This piece sets the ratio of hot to cold water in a sensor tap. A fitter turns it with a screwdriver, and it must then stay put. 20,000 a year.

Datum: the bore's axis, midway between the inlets.
- Bore: 12 mm from the mouth at +22.4 to +14; 9.5 mm on to −12; 8 mm from there out to the open air.
- Hot and cold enter from below through 5 mm holes at −6.5 and +6.5. Mixed water leaves upward through a 4 mm hole at 0.
- A fixed 3.5 mm pin stands in from above at +17, its tip 4 mm from the axis. It must limit the turn to 90° and keep the piece from being pushed out.

At each end of the turn one inlet is covered. Pressure is 10 bar, water 60 °C, and the screwdriver may force the stops with 2 N·m. Nothing may stand out of the mouth.

Each 5 mm inlet spans ±32° of the 9.5 mm bore. Half-round lands turned ±45° therefore cover one inlet with 13° to spare while the other opens. A 5 mm waist between them joins both streams.

CW617N turns well and suits water; lands and grooves come in one chucking, the flats afterwards. The lands run with 0.05 mm of play. They do not seal completely, which mixing can bear.

O-rings of 5 × 2 and 6 × 2 mm close the two ends, squeezed by 25% and 18%. Their friction holds the setting.

The outer seal is the larger, so 10 bar pushes outward with π/4 × (9.5² − 8²) = 21 N. A sector cut in the 11.8 mm knob takes this on its floor, and its flanks meet the pin after 45° each way. The knob ends 1.9 mm inside the mouth, with a 1.5 mm screwdriver slot.

The part in FreeCAD (millimetres):

```python
"""Spindle. Z runs along the bore towards its mouth; -Y is up, where the pin stands in, and the inlets lie at +Y."""

import FreeCAD as App
import Part
from FreeCAD import Vector
from math import cos, radians, sin

BODY_D = 44.8
SPINDLE_PORT = [(12, 8.4), (9.5, 34.4), (8, 46.5)]
KNOB_D, SPINDLE_D, PILOT_D = (d - play for (d, _), play in zip(SPINDLE_PORT, (0.2, 0.05, 0.05)))
KNOB_Y, SPINDLE_END, SWING = BODY_D / 2 - SPINDLE_PORT[0][1] + 0.2, 20.5, 45
SPINDLE_OUTLINE = [(PILOT_D - 1, -19.5), (PILOT_D, -19), (PILOT_D, -11.5), (SPINDLE_D, -10.75), (SPINDLE_D, KNOB_Y), (KNOB_D, KNOB_Y), (KNOB_D, SPINDLE_END)]
PILOT_GROOVE, WAIST, SPINDLE_GROOVE = (5, -17.5, 2.7), (5, -2.5, 5), (6.2, 10.5, 2.7)
FLAT_FROM, FLAT_TO, DRIVE_SLOT = WAIST[2] / 2, 9.5, 1.5
STOP_Y = 17
DOG_D = 3.5
SECTOR_Y, SECTOR_CORE, SECTOR_R = STOP_Y - DOG_D / 2 - 0.1, 5.4, 1.1  # the sector's flanks meet the dog's side, its floor takes the thrust


def turned(outline):
    """The solid inside a line of (diameter, z) points."""
    points = [(0, outline[0][1]), *((d / 2, z) for d, z in outline), (0, outline[-1][1])]
    wire = Part.makePolygon([Vector(x, 0, z) for x, z in points + points[:1]])
    return Part.Face(wire).revolve(Vector(0, 0, 0), Vector(0, 0, 1), 360)


def groove(d, z, width):
    base = Vector(0, 0, z)
    return Part.makeCylinder(d / 2 + 5, width, base).cut(Part.makeCylinder(d / 2, width, base))


spindle = turned(SPINDLE_OUTLINE)
for cut in (PILOT_GROOVE, WAIST, SPINDLE_GROOVE):
    spindle = spindle.cut(groove(*cut))

flat = Vector(SPINDLE_D / 2, 0, (FLAT_FROM + FLAT_TO) / 2)
flat_length = FLAT_TO - FLAT_FROM
flat_box = Part.makeBox(SPINDLE_D, 2 * SPINDLE_D, flat_length, Vector(-SPINDLE_D / 2, -SPINDLE_D, -flat_length / 2))
for place in (flat, flat * -1):
    spindle = spindle.cut(flat_box.translated(place))

apex = DOG_D / 2 / sin(radians(SWING))
reach = 2 * KNOB_D
flank_x, flank_y = reach * sin(radians(SWING)), apex - reach * cos(radians(SWING))
sector_height = SPINDLE_END - SECTOR_Y
triangle = Part.makePolygon([
    Vector(0, apex, SECTOR_Y),
    Vector(-flank_x, flank_y, SECTOR_Y),
    Vector(flank_x, flank_y, SECTOR_Y),
    Vector(0, apex, SECTOR_Y),
])
sector = Part.Face(triangle).extrude(Vector(0, 0, sector_height))
sector = sector.cut(Part.makeCylinder(SECTOR_CORE / 2, sector_height, Vector(0, 0, SECTOR_Y)))
# the two upright edges where the flanks meet the core
corners = [e for e in sector.Edges if e.BoundBox.ZLength > sector_height / 2 and e.BoundBox.YMin > -SECTOR_CORE / 2]
sector = sector.makeFillet(SECTOR_R, corners)
spindle = spindle.cut(sector)

drive_slot = Part.makeBox(
    DRIVE_SLOT, 2 * SPINDLE_D, DRIVE_SLOT, Vector(-DRIVE_SLOT / 2, -SPINDLE_D, SPINDLE_END - DRIVE_SLOT)
)
spindle = spindle.cut(drive_slot)

result = spindle.removeSplitter()
Part.show(result)
```
